- Holds the front of a round windshield out from the frame of a gas burner.
- Datum: burner axis and table top; the bracket lies on one radius.
- Frame hoop: outside radius 260 mm, from z 50 to 86, with M5 threads 8° to either side at z 66.
- Windshield: 1.9 mm steel sheet, inside radius 328.1 mm, from z 82 to 158. The joint to it is permanent.
- Air for the flames must pass below the shield.
- Load: 80 N inward at the shield's top edge; at a harder push the whole burner slides.
- Kitchen heat, grease and washing.
- 500 a year.

The bracket has to bridge 68 mm and resist tilting, so I fold a channel from 3.04 mm S235: a web at z 77 with a tapering cheek down each side, 53 mm over both.

Two ears fold out from the cheeks to lie on the hoop at ±8°. The web's end bears on the hoop above the screws and the ears below them, so a push on the shield loads the screws in tension. At 80 N that is 80 × 79.5 / 12.5 = 510 N, or 255 N for each M5.

At the outer end a 38 mm wide tab folds up to z 102 for welding to the shield. It is flat, so its edges touch the curved sheet and its middle stands about 0.5 mm off, which a weld at the edges doesn't mind.

Laser and brake need no tool of their own. The ear holes are drilled after folding, to true up with the hoop. The web also has an 8.7 mm hole and a 10.5 mm slot, which runs out through the foot of the tab. They serve a sensor arm on another bracket of this shape, and stay empty here. The slot leaves 27.5 mm of the tab's fold, which the 80 N bends to 80 × 79.5 / (27.5 × 3.04² / 6) = 150 MPa; S235 yields at 235 MPa.

Bare S235 would rust in the wash, so the bracket is painted with the shield once they are welded, in a paint that stands the heat.

The model, in FreeCAD:

```python
"""Middle bracket."""

import math
import FreeCAD as App
import Part
from FreeCAD import Vector


def sin(angle):
    return math.sin(math.radians(angle))


def cos(angle):
    return math.cos(math.radians(angle))


def tan(angle):
    return math.tan(math.radians(angle))


def polar(r, angle, z=0):
    return Vector(r * cos(angle), r * sin(angle), z)


SHEET = 1.9
PLATE = 3.04
CLEAR = {2: 2.4, 3: 3.4, 4: 4.5, 5: 5.5, 6: 6.6}  # clearance holes
CLINCH = {3: (4.2, 6.3, 1.5), 4: (5.4, 7.9, 2), 5: (6.4, 8.7, 2), 6: (8.7, 11, 4)}  # hole, body, height
HOOP_R = 260
HOOP_Z = 50
BRACKET_W, BRACKET_Z, CHEEK_END, CHEEK_TIP, EAR_L, EAR_TIP, EAR_ANGLE, EAR_SCREW_Z = 53, 77, 310, 5, 15, 12, 8, 66
TAB_W = 38
BRACKET_R = 3
LOW_TAB_TOP = 102
KEY_SLOT = 10.5
KEY_SLOT_FROM = 306
BAND_R = 330
KNOB_R = 297.5
KNOB_M = 6


def fold(plane, a, b, t, angle, radius):
    """The bend on the edge a-b of a sheet that lies on plane, and the plane of the flange beyond it.
    The flange lies to the left of a-b, and a positive angle folds it up."""
    a, b = plane.multVec(Vector(a[0], a[1], 0)), plane.multVec(Vector(b[0], b[1], 0))
    up = plane.Rotation.multVec(Vector(0, 0, 1))
    along = (b - a).normalize()
    centre, way = (a + up * (t + radius), along) if angle > 0 else (a - up * radius, along * -1)
    profile = Part.Face(Part.makePolygon([a, b, b + up * t, a + up * t, a]))
    bend = profile.revolve(centre, way, abs(angle))
    turn = App.Rotation(way, abs(angle))
    normal = turn.multVec(up)
    axes = App.Rotation(along, normal.cross(along), normal, "ZXY")
    return bend, App.Placement(centre + turn.multVec(a - centre), axes)


def plate(plane, t, *corners):
    """A plate on plane with corners (x, y), or (x, y, radius) where it is rounded."""
    points = [Vector(c[0], c[1], 0) for c in corners]
    edges, ends = [], []
    for i, corner in enumerate(corners):
        p = points[i]
        if len(corner) == 2:
            ends.append((p, p))
            continue
        radius = corner[2]
        before = (points[i - 1] - p).normalize()
        after = (points[(i + 1) % len(points)] - p).normalize()
        half_angle = before.getAngle(after) / 2
        reach = radius / math.tan(half_angle)
        middle = p + (before + after).normalize() * (radius / math.sin(half_angle) - radius)
        ends.append((p + before * reach, p + after * reach))
        edges.append(Part.Arc(ends[-1][0], middle, ends[-1][1]).toShape())
    for i in range(len(ends)):
        edges.append(Part.LineSegment(ends[i - 1][1], ends[i][0]).toShape())
    face = Part.Face(Part.Wire(Part.sortEdges(edges)[0]))
    return face.extrude(Vector(0, 0, t)).transformed(plane.toMatrix())


tab_top = LOW_TAB_TOP

t, r, web = PLATE, BRACKET_R, App.Placement(Vector(0, 0, BRACKET_Z), App.Rotation())
half, inside = BRACKET_W / 2 - r - t, BRACKET_W / 2 - t
corner = (HOOP_R - inside * sin(EAR_ANGLE)) / cos(EAR_ANGLE)
start = corner + (r + t) * tan(45 - EAR_ANGLE / 2)
end = math.sqrt((BAND_R - SHEET) ** 2 - (TAB_W / 2) ** 2) - r - t
drop, length, tab_h = BRACKET_Z - r - HOOP_Z, CHEEK_END - start, tab_top - BRACKET_Z - r - t
cheek_bend, cheek = fold(web, (start, half), (CHEEK_END, half), t, -90, r)
ear_bend, ear = fold(cheek, (0, 2), (0, drop), t, 90 - EAR_ANGLE, r)
tab_bend, tab = fold(web, (end, TAB_W / 2), (end, -TAB_W / 2), t, 90, r)

side = cheek_bend.multiFuse([
    plate(cheek, t, (0, 0), (length, 0), (length, CHEEK_TIP), (3, drop), (0, drop)),
    ear_bend,
    plate(ear, t, (0, 0), (drop - 2, 0), (EAR_TIP, EAR_L, 3), (0, EAR_L, 3)),
])
side = side.cut(Part.makeCylinder(CLEAR[5] / 2, 3 * t, polar(HOOP_R - 1.5 * t, EAR_ANGLE, EAR_SCREW_Z),
                                  polar(1, EAR_ANGLE)))

bracket = plate(web, t, (start, -half), (CHEEK_END, -half), (end, -TAB_W / 2), (end, TAB_W / 2), (CHEEK_END, half),
                (start, half), (HOOP_R, half - 3), (HOOP_R, 3 - half))
bracket = bracket.multiFuse([
    side,
    side.mirror(Vector(0, 0, 0), Vector(0, 1, 0)),
    tab_bend,
    plate(tab, t, (0, 0), (TAB_W, 0), (TAB_W, tab_h, 8), (0, tab_h, 8)),
]).removeSplitter()

# the key slot runs out through the tab
slot_r, slot_end, z = KEY_SLOT / 2, KEY_SLOT_FROM + 40, BRACKET_Z
low, high = Vector(KEY_SLOT_FROM + slot_r, -slot_r, z), Vector(KEY_SLOT_FROM + slot_r, slot_r, z)
slot_round = Part.Arc(high, Vector(KEY_SLOT_FROM, 0, z), low).toShape()
slot_sides = Part.makePolygon([low, Vector(slot_end, -slot_r, z), Vector(slot_end, slot_r, z), high])
key_slot = Part.Face(Part.Wire([slot_round] + slot_sides.Edges)).extrude(Vector(0, 0, r + t + 3))
knob_hole = Part.makeCylinder(CLINCH[KNOB_M][0] / 2, r + t + 3, Vector(KNOB_R, 0, z))

result = bracket.cut(key_slot).cut(knob_hole).removeSplitter()
Part.show(result)
```
